- Seals the screwed lid of an electronics box in a boat's damp, salty bay.
- Groove in the box's rim: 8 mm wide and 2.7 mm deep. Its middle line is a rectangle of 299 x 449 mm with corners of 13.5 mm radius.
- Lid: flat 3 mm aluminium sheet that bears on the rim's metal once screwed down.
- Screws: eight M4, all outside the groove.
- The lid is opened for service and closed again with the same seal.
- Two boxes a boat, so 80 a year.

A thin lid on few screws can't press a hard rubber seal evenly; it would bow between them. Soft closed-cell foam needs little force, so it is cut in one piece from 4 mm sheet, with no joint to leak.

The ring is 6 mm wide, which leaves 1 mm on each side of the groove for the foam to spread. It stands 1.3 mm proud. When the lid meets the metal, the foam is squeezed by about a third, however hard the screws are turned, so it isn't crushed at each service.

Outside it measures 305 x 455 mm, with corners that follow the groove. It is glued in, and stays put when the lid comes off.

The part in build123d (millimetres):

```python
"""Box gasket."""

from build123d import *

LID_R = 30
GROOVE_IN = 16.5
FOAM_SEAL = (6, 4)
BOX = (300, 450, 140)
BOX_RIM_OUT = 16


def round_rectangle(width, length, grown, mode=Mode.ADD):
    RectangleRounded(width + 2 * grown, length + 2 * grown, max(LID_R + grown, 8), mode=mode)


def band(width, length, out, inside, z0, z1, mode=Mode.ADD):
    """A band round a lid's outline, from out beyond its edge to inside within it."""
    with BuildSketch(Plane.XY.offset(z0)) as sketch:
        round_rectangle(width, length, out)
        round_rectangle(width, length, -inside, Mode.SUBTRACT)
    extrude(sketch.sketch, z1 - z0, mode=mode)


def ring(width, length, out, inside, t):
    with BuildPart() as part:
        band(width, length, out, inside, 0, t)
    return part.part


def groove_seal(width, length):
    return ring(width, length, FOAM_SEAL[0] / 2 - GROOVE_IN, GROOVE_IN + FOAM_SEAL[0] / 2, FOAM_SEAL[1])


BOX_LID = (BOX[0] + 2 * BOX_RIM_OUT, BOX[1] + 2 * BOX_RIM_OUT)

result = groove_seal(*BOX_LID)
```
